- Closes a robotic mower's sealed tub and carries its floating hood. 40,000 a year; outdoors, IP56.
- Datum: drive axle x = 0, centre line y = 0, ground z = 0; nose toward −x.
- Tub rim: z 172, 3.5 wide; outer corners (−389, ±117), (−292, ±164), (151, ±164), rounded to 31, 41 and 23. Seal squeezed to 3.2 high.
- Tub ears at z 168 take 3.9 mm screws at (−398, ±72), (−262, ±173), (−150, ±173), (−46, ±173), (110, ±173), (160, ±70).
- Four hood plungers at (−296, ±92), (95, ±138): feet 26 across, lowest at z 165, stroke 10. Magnets are read from below, without an opening. Caps sit at z 192, screws 23 either side in x.
- Foam buffers, bore 10.2, height 20, stand at (−281, ±132, 224) and (38, ±138, 250). Each may take 325 N sideways.
- Below, a carriage needs x −203 to −45, y ±60, corners rounded to 9 or more, up to z 237; from x −153 to −50 its cable and screw reach z 246. Its 8 mm rods at (−55, ±49) end at z 247; its guides must stop at z 237.
- M12 sockets with M16 panel threads at (−350, 0), (5, 100); M12 vent at (−250, 0). A sensor board screws up to z 240 at (−186, ±23).

The lid has to seal a long rim, clear a rising carriage and hold the hood's posts, all in one piece. Injection-moulded PP-GF30 does this at 40,000 a year and takes up little water.

The top is 3 mm thick at z 192. A tower rises from it to z 252 over the carriage. Two sockets inside the tower hold the rods' ends and stop the guides at z 237.

Each plunger has a closed well with a 2.5 mm floor, thin enough for a magnet to be sensed through it. Bosses beside the wells take the cap's screws from above and the sensor board's from below.

The buffers stand on hollow cones that widen to 32 mm at the lid. With 325 N acting 10 mm above its foot, an 11 mm spigot sees about 28 MPa at its root. A sharp corner there would more than double this and bring it near the 80 MPa or so at which PP-GF30 breaks; a radius of 1 mm holds it to about 48 MPa.

A plain top is too weak round the cones' feet. On the taller pair the same push has a lever of 70 mm, and its 23 N m would bend a plain 3 mm top to roughly 100 MPa. So each cone's wall runs on 10 mm below the top as a collar, 3 mm thick and still open below. From it eight radial ribs under the top, 2 mm thick and 10 mm deep, reach 40 mm from the cone's axis or to the wall or well they meet. Without the collar the ribs would end loose at the cone's open mouth, and the bend from cone to top would stay as weak. Together they bring the stress down to about 50 MPa. Where sensor leads pass under the collars and these ribs, they must lie below z 179.

A skirt hangs outside the seal down to z 168 and keeps direct jets off it. Each screw ear has two gussets, which carry the seal's load into the skirt.

The model, in CadQuery:

```python
"""Lid."""

import math
import cadquery as cq

WALL = 3
DRAFT = 1
LEAST_DRAFT = 0.6
SCREW_HOLE = 4.5
SCREW_PILOT = 3.2
SMALL_PILOT = 2.4
SMALL_BOSS_D = 6.4
POSTS = [(x, s * y) for x, y in ((-296, 92), (95, 138)) for s in (-1, 1)]
BUMP_MAGNET_AT = (-186, 0)
BUFFERS = [(x, s * y, z) for x, y, z in ((-281, 132, 224), (38, 138, 250)) for s in (-1, 1)]
BUFFER_H = 20
BUFFER_SPIGOT = 11
POST_WELL_Z = 165
POST_SCREW = 23
SENSOR_Z = 160
TUB_WALL = 3.5
FLOOR_Z = 88
RIM_Z = 172
TUB_PLAN = [(-388, 0, 0), (-388, 116, 30), (-292, 163, 40), (150, 163, 22), (150, 0, 0)]  # at FLOOR_Z
EAR_Z, LID_Z, TOWER_Z, TOWER, SEAL_H = 168, 192, 252, (-124, 0, 176, 136, 25), 3.2
LID_SCREWS = [(x, s * y) for x, y in ((-398, 72), (-262, 173), (-150, 173), (-46, 173), (110, 173), (160, 70)) for s in (-1, 1)]
HOOD_SOCKETS, SOCKET_HOLE, VENT_AT, VENT_HOLE = [(-350, 0), (5, 100)], 16.2, (-250, 0), 12.2  # M12 sockets for the lights and the keys
DISC_X = -150
CUT_TRAVEL = 20
LIFT_X = 95
RODS = [(LIFT_X, -49), (LIFT_X, 49)]
ROD_D = 8
GUIDE_Z = (152, 217)


def slope(degrees):
    return math.tan(math.radians(degrees))


def both_sides(half):
    """A whole outline from its half on the +y side."""
    whole = list(half) + [(x, -y, r) for x, y, r in reversed(half) if y]
    return [(x, y, r) for x, y, r in whole if y or r]


def outline(corners, grow=0, at="XY", z=0):
    """A wire from (u, v) or (u, v, radius) corners, offset outward by grow."""
    points = [cq.Vector(c[0], c[1]) for c in corners]
    hand = math.copysign(1, sum(a.cross(b).z for a, b in zip(points, points[1:] + points[:1])))
    runs = []
    for k, corner in enumerate(corners):
        before = (points[k] - points[k - 1]).normalized()
        after = (points[(k + 1) % len(points)] - points[k]).normalized()
        n1, n2 = (cq.Vector(t.y, -t.x) * hand for t in (before, after))
        tip = points[k] + (n1 + n2) * (grow / (1 + n1.dot(n2)))
        turn = math.atan2(before.cross(after).z, before.dot(after))
        radius = corner[2] if len(corner) > 2 else 0
        if radius:
            radius = max(radius + math.copysign(1, turn * hand) * grow, 0.3)
            reach, inward = radius * math.tan(abs(turn) / 2), (after - before).normalized()
            run = (tip - before * reach, tip + inward * (radius * (1 / math.cos(turn / 2) - 1)), tip + after * reach)
        else:
            run = (tip,)
        runs.append([(p.x, p.y) for p in run])
    path = cq.Workplane(at, origin=(0, 0, z)).moveTo(*runs[0][0])
    for run, following in zip(runs, runs[1:] + runs[:1]):
        if len(run) == 3:
            path = path.threePointArc(run[1], run[2])
        path = path.lineTo(*following[0])
    return path.wire()


def prism(corners, z0, z1, draft, grow=0, true_at=None):
    """The outline from z0 to z1. It has its size at true_at (or z0), and shrinks upward by the draft."""
    level = z0 if true_at is None else true_at
    wires = [outline(corners, grow - (z - level) * slope(draft), z=z).val() for z in (z0, z1)]
    return cq.Workplane(obj=cq.Solid.makeLoft(wires, True))


def oblong(x, y, long, wide, r=0):
    return [(x + a * long / 2, y + b * wide / 2, r) for a, b in ((-1, -1), (1, -1), (1, 1), (-1, 1))]


def post(z0, z1, d, draft=0):
    """A round column that is d across at z0, and swells toward z1 by the draft."""
    height = abs(z1 - z0)
    base, way = cq.Vector(0, 0, z0), cq.Vector(0, 0, math.copysign(1, z1 - z0))
    if draft:
        return cq.Workplane(obj=cq.Solid.makeCone(d / 2, d / 2 + height * slope(draft), height, base, way))
    return cq.Workplane(obj=cq.Solid.makeCylinder(d / 2, height, base, way))


def pilot(mouth, floor, small=False):
    """The cored hole for a thread-forming screw."""
    return post(mouth, floor, SMALL_PILOT if small else SCREW_PILOT, -LEAST_DRAFT)


def boss(tip, root, floor):
    """A small screw boss from its tip to its root, cored to the level floor."""
    return post(tip, root, SMALL_BOSS_D, LEAST_DRAFT).cut(pilot(tip, floor, True))


def copies(body, places):
    """The body at each of the places."""
    return cq.Workplane().pushPoints(places).eachpoint(lambda place: body.val().moved(place), True)


def rounded(body, radius, end=">Z"):
    """The body with a radius on the edges of its top, or other end."""
    return body.faces(end).edges().fillet(radius)


def fillet_feet(body, radius):
    """The body with a radius in the sharp inside corners, where something stands on a level face."""
    feet = [edge for face in body.faces("+Z").vals() for wire in face.innerWires() for edge in wire.Edges()]
    return body.newObject(feet).fillet(radius)


def turned(points):
    """A half section (r, z) or (r, z, radius), revolved about z."""
    return outline(points, at="XZ").revolve(360, (0, 0, 0), (0, 1, 0))


def rim(grow, z0, z1, draft):
    """The outline of the tub's rim, for lid and seal."""
    return prism(both_sides(TUB_PLAN), z0, z1, draft, grow + (RIM_Z - FLOOR_Z) * slope(DRAFT), true_at=RIM_Z)


def ear_place(x, y):
    """At a lid screw, with x toward the rim."""
    return cq.Location((x, y, 0), (0, 0, 1), 0 if x < -390 else 180 if x > 150 else -math.copysign(90, y))


def lid_ear(z0, z1, draft):
    """A tongue from a lid screw in to the rim."""
    return prism([(-5.5, -7.5, 5), (12, -7.5), (12, 7.5), (-5.5, 7.5, 5)], z0, z1, draft)


def lid_gussets():
    """One on each side of the screw's head."""
    foot, top = EAR_Z + WALL, RIM_Z + SEAL_H + 2.2
    side = (
        cq.Workplane("XZ")
        .polyline([(0, foot - 1), (7, foot - 1), (7, top), (5, top), (0, foot + 1)])
        .close()
        .extrude(10, both=True)
    )
    left, right = (prism(oblong(4, s * 6, 12, 1.8), foot - 1, top, DRAFT) for s in (-1, 1))
    return side.intersect(left.union(right))


BUMP_SCREWS = [(BUMP_MAGNET_AT[0], s * POST_SCREW) for s in (-1, 1)]
BUMP_SENSOR_Z, GATE_Z = TOWER_Z - 12, BUFFERS[-1][2] + BUFFER_H
COLLAR_Z = LID_Z - WALL - 10  # foot of the collars and radial ribs under the buffers' cones


def buffer_tower(z):
    """A hollow cone up to a buffer's foot, and the spigot that it is stretched over. The cone's wall runs on below the top as a collar."""
    r, top = BUFFER_SPIGOT / 2, z + BUFFER_H - 1
    outside = [(0, COLLAR_Z), (16.4, COLLAR_Z), (16.5, LID_Z - WALL - 0.8), (17.5, LID_Z - WALL + 0.2), (17.5, LID_Z), (16, LID_Z, WALL / 2), (8, z), (r, z, 1), (r - 0.2, top - 1), (r - 1, top), (0, top)]
    inside = [(0, COLLAR_Z - 1), (13.62, COLLAR_Z - 1), (13.5, LID_Z - WALL), (5.6, z - 2.8, 1.2), (3.1, z - 2.8), (2.9, top - 2.5), (0, top - 2.5)]
    return turned(outside), turned(inside)


def tower(grow):
    body = prism(oblong(*TOWER), LID_Z - 6, TOWER_Z + grow, 2, grow, true_at=LID_Z)
    return rounded(body, 1.5 * WALL + grow)


groove, inside = RIM_Z + SEAL_H, -TUB_WALL - 0.6
post_bosses = [(x + s * POST_SCREW, y) for x, y in POSTS for s in (-1, 1)]
ear_places = [ear_place(x, y) for x, y in LID_SCREWS]

room = rounded(rim(inside - 2.6, EAR_Z - 1, LID_Z - WALL, DRAFT), WALL / 2).union(tower(-WALL))
room = fillet_feet(room, 1.5 * WALL)
room = room.union(copies(post(GATE_Z - WALL, TOWER_Z - WALL, 6.4, 15), [TOWER[:2]]))
room = room.cut(copies(prism(oblong(0, 0, 1.4, 340), LID_Z - 10, LID_Z, -LEAST_DRAFT), [(-232, 0), (-14, 0)]))
# eight more run out from each buffer's collar, and carry its push into the top
rib_places = [cq.Location((x, y, 0), (0, 0, 1), 45 * k + 22.5) for x, y, _ in BUFFERS for k in range(8)]
room = room.cut(copies(prism(oblong(27.5, 0, 25, 2), COLLAR_Z, LID_Z, -LEAST_DRAFT), rib_places))
room = room.cut(copies(boss(BUMP_SENSOR_Z, TOWER_Z, TOWER_Z - WALL), BUMP_SCREWS))
# sockets for the guide rods; they also end the carriage's way up
socket = GUIDE_Z[1] + CUT_TRAVEL
rod_socket = (
    post(socket, TOWER_Z, 13, LEAST_DRAFT)
    .cut(post(TOWER_Z - WALL, socket, ROD_D + 0.1, LEAST_DRAFT))
    .cut(post(socket + 1, socket, ROD_D + 0.2, 40))
)
room = room.cut(copies(rod_socket, [(DISC_X + x, y) for x, y in RODS]))

lid = rounded(rim(inside, groove, LID_Z, DRAFT), WALL / 2 + 2.6).union(tower(0))
lid = lid.union(copies(post(GATE_Z, TOWER_Z, 11, 15), [TOWER[:2]]))  # a hollow cone for the sprue
lid = lid.union(rounded(rim(3, EAR_Z, groove + 2.6, DRAFT), 2.5))
lid = fillet_feet(lid, WALL / 2)
lid = lid.union(copies(lid_ear(EAR_Z, EAR_Z + WALL, DRAFT), ear_places))
lid = lid.union(copies(lid_gussets(), ear_places))
lid = lid.cut(rounded(rim(0.6, EAR_Z - 1, groove, DRAFT).cut(rim(inside, EAR_Z - 2, groove + 1, -DRAFT)), 1))
lid = lid.cut(room)
# closed wells for the posts' plungers, with bosses for the cap above and the Hall board below
well = [(0, POST_WELL_Z - 2.5), (16.5, POST_WELL_Z - 2.5, 3.5), (17, LID_Z - WALL, 1.2), (18.5, LID_Z - WALL), (18.5, LID_Z - 1), (0, LID_Z - 1)]
lid = lid.union(copies(turned(well), POSTS))
lid = lid.union(copies(post(SENSOR_Z, LID_Z - 1, 7.4, LEAST_DRAFT), post_bosses))
lid = lid.cut(copies(post(EAR_Z, EAR_Z + WALL, SCREW_HOLE), LID_SCREWS))
lid = lid.cut(copies(rounded(post(POST_WELL_Z, LID_Z, 28, DRAFT), 0.9, "<Z"), POSTS))
lid = lid.cut(copies(pilot(LID_Z, LID_Z - 16), post_bosses))
lid = lid.cut(copies(pilot(SENSOR_Z, SENSOR_Z + 13, True), post_bosses))
lid = lid.cut(copies(post(LID_Z - WALL, LID_Z, SOCKET_HOLE), HOOD_SOCKETS))
lid = lid.cut(copies(post(LID_Z - WALL, LID_Z, VENT_HOLE), [VENT_AT]))
for x, y, z in BUFFERS:
    cone, hollow = buffer_tower(z)
    lid = lid.union(cone.translate((x, y, 0))).cut(hollow.translate((x, y, 0)))

result = lid
```
